The neck carries a 2.8 kg module from an overhead bar. We need 800 a year.

Datum: lower left corner of your part. x runs right, h up, w out of the module's front face (w = 0).

- Below: a foot's top edge at h 0, x 0 to 26, w −31 to −23, with M4 threads at x 6.5 and 19.5, w −27. The module's plate ends at h −2.5.
- Above: the bar's underside at h 42. M4 screws rise through your part at x 9 and 21, w 23.5. The bar has a channel 4 deep, up to h 46, and 38.04 long, starting at x −0.02, to stop turning.
- A moving chuck fills the room beyond w 14 up to h 30, and beyond w 7 up to h 8. Right of x 30 its nose reaches h 32.5.

Worst load: 150 N down at x −184. The host shakes at up to 20 Hz, so stiffness matters more than weight. Indoor air, lint.

The neck must step from w −27 to w 23.5 while passing over the chuck. It rises behind w 0 to h 16.5, slopes forward to h 39 and ends in a flat pad, 9 mm above the chuck's body and 6.5 mm above its nose.

The load's moment is 150 × 197 = 29.6 N m. In the upright, 26 × 7 mm, it bends the strong way: 29,600/(7 × 26²/6) = 38 MPa. In the 7 mm pad the same moment twists the section, at about 84 MPa. Steel carries that easily and is three times as stiff as aluminium, which the shaking asks for.

Milling this cranked shape from solid would turn most of the block into chips, so it is investment cast, with rounded bends. Milling then finishes the foot's face, the pad's top, both the pad's ends, which have only 0.02 mm of play each in the channel, and the four holes. The pad widens to 38 mm to fill the bar's channel. Nickel plating keeps off rust.

The part in FreeCAD (millimetres):

```python
"""Hanger neck. A steel investment casting: on it the module's lowest natural frequency is 27 Hz, against the host's 20 stitches a second."""

import math
import FreeCAD as App
import Part
from FreeCAD import Vector

CLEAR = {2: 2.4, 3: 3.4, 4: 4.5, 5: 5.5}
UP = Vector(0, 1, 0)
WEB_W = -23
WEB_T = 8
NECK_L, NECK_T, NECK_FOOT_T, NECK_RISE, NECK_KNEE, NECK_SCREWS = 26, 7, 8, 16.5, (17, 39), (6.5, 19.5)
PAD_L, PAD_W, PAD_SCREWS, PAD_SCREW_W = 38, 28.5, (9, 21), 23.5
BAR_H = NECK_KNEE[1] + NECK_T


def drill(part, mouths, d, depth):
    return part.cut([Part.makeCylinder(d / 2, depth, p, -UP) for p in mouths])


def countersink(part, mouths, d, across):
    return part.cut([Part.makeCone(across / 2, d / 2, (across - d) / 2, p, -UP) for p in mouths])


def block(x, y, z):
    return Part.makeBox(abs(x[1] - x[0]), abs(y[1] - y[0]), abs(z[1] - z[0]), Vector(min(x), min(y), min(z)))


def rounded(corners, length):
    """A polygon from (z, y, corner radius), extruded along x."""
    points = [Vector(0, y, z) for z, y, r in corners]
    solid = Part.Face(Part.makePolygon(points + points[:1])).extrude(Vector(length, 0, 0))
    for z, y, r in corners:
        if r:
            middle = Vector(length / 2, y, z)
            solid = solid.makeFillet(r, [e for e in solid.Edges if e.CenterOfMass.distanceToPoint(middle) < 1e-3])
    return solid


knee_w, knee_h = NECK_KNEE
slope = math.atan2(knee_h - NECK_RISE, knee_w)
turn_in, tail = NECK_T * math.tan(slope / 2), WEB_W - WEB_T - 1.5
neck = rounded([(tail, 0, 0), (0, 0, 0), (0, NECK_RISE, 5.5), (knee_w, knee_h, 5.5), (PAD_W, knee_h, 0), (PAD_W, BAR_H, 0), (knee_w - turn_in, BAR_H, 0),
                (-NECK_T, NECK_RISE + NECK_T * math.tan(math.pi / 4 - slope / 2), 3), (-NECK_T, NECK_FOOT_T, 5.5), (tail, NECK_FOOT_T, 0)], NECK_L)
neck = neck.fuse(block((NECK_L, PAD_L), (knee_h, BAR_H), (knee_w + 1.5, PAD_W))).removeSplitter()
mouths = [Vector(x, NECK_FOOT_T, WEB_W - WEB_T / 2) for x in NECK_SCREWS]
neck = drill(neck, mouths, CLEAR[4], NECK_FOOT_T)
neck = countersink(neck, mouths, CLEAR[4], 9)
neck = drill(neck, [Vector(x, BAR_H, PAD_SCREW_W) for x in PAD_SCREWS], CLEAR[4], NECK_T)

result = neck
Part.show(result)
```
